Nitrogen at 20 to 30 sccm enters a vacuum pump's motor room through this connection, which ends in a KF10 flange: 30 mm outside, a 12.2 mm recess for the centring ring and a 15° back for the clamp. It mounts on a vertical flat of the base, 68 mm wide and 42 mm high, with a 12 mm hole, four M4 threads on a 31 mm square and, round the hole and open to it, a recess 19 mm across and 1.9 mm deep for an O-ring of 12 × 2.5 mm. The bolted clamp is 16 mm wide along the port's axis, the base stands 6 mm proud above the flat, and the flange's face may lie up to 60 mm out from the flat; inside is a vacuum of a few millibar, and 400 are made a year.

Both ends are given, so the design is about the seal at the base and room for the clamp. The stub is turned in one piece from stainless steel 304, so it has no welded joint to leak and its flange stands repeated clamping. The plate is then squared and drilled.

A spigot 11.8 mm across and 4 mm long enters the base's hole. It centres the stub and forms the inner wall that the O-ring's recess lacks. The plate, 40 mm square and 5 mm thick, bolts down metal to metal and squeezes the cord by 24%.

The tube is 12 mm outside with an 8 mm bore, ample for 30 sccm. The flange's face stands 32 mm out, so the clamp begins at 26 mm. That clears the base's 6 mm step and leaves 17 mm to the M4 heads. The screws sit 21.9 mm from the axis, so with the clamp off a key reaches them straight past the 15 mm radius of the flange.

The model, in CadQuery:

```python
"""Purge stub."""

import cadquery as cq
from math import radians, tan

METRIC = {3: (0.5, 5.5, 2.5, 3.4), 4: (0.7, 7, 3, 4.5), 5: (0.8, 8.5, 4, 5.5), 6: (1, 10, 5, 6.6), 8: (1.25, 13, 6, 9)}
purge = (180, 46, 12, 40, 31, 4)
plate_t = 5
port_spigot = 4
kf10 = (30, 12.2, 8, 32)
kf_rim = 3
kf_recess = 2.5
kf_taper = 15


def turned(section):
    return cq.Workplane("XZ").polyline(section).close().revolve(360, (0, 0, 0), (0, 1, 0))


def stub_section(port, kf):
    """Outside and inside of a clamp-flange stub, before its plate is squared; z = 0 lies on the base."""
    tube, corner, (flange, recess, bore, length) = port[2] / 2, round(port[3] * 0.68), kf
    back = length - kf_rim - (flange / 2 - tube) * tan(radians(kf_taper))
    return ([(tube - 0.1, -port_spigot), (tube - 0.1, 0), (corner, 0), (corner, plate_t), (tube, plate_t), (tube, back),
             (flange / 2, length - kf_rim), (flange / 2, length)],
            [(bore / 2, -port_spigot), (bore / 2, length - kf_recess), (recess / 2, length - kf_recess), (recess / 2, length)])


port = purge
kf = kf10

outside, inside = stub_section(port, kf)
plate, square, screw = port[3:]
surround = cq.Workplane("XY").circle(plate).rect(plate, plate).extrude(plate_t)
screw_holes = cq.Workplane("XY").rarray(square, square, 2, 2).circle(METRIC[screw][3] / 2).extrude(plate_t)
stub = turned(outside + inside[::-1]).cut(surround).cut(screw_holes)

result = stub
```
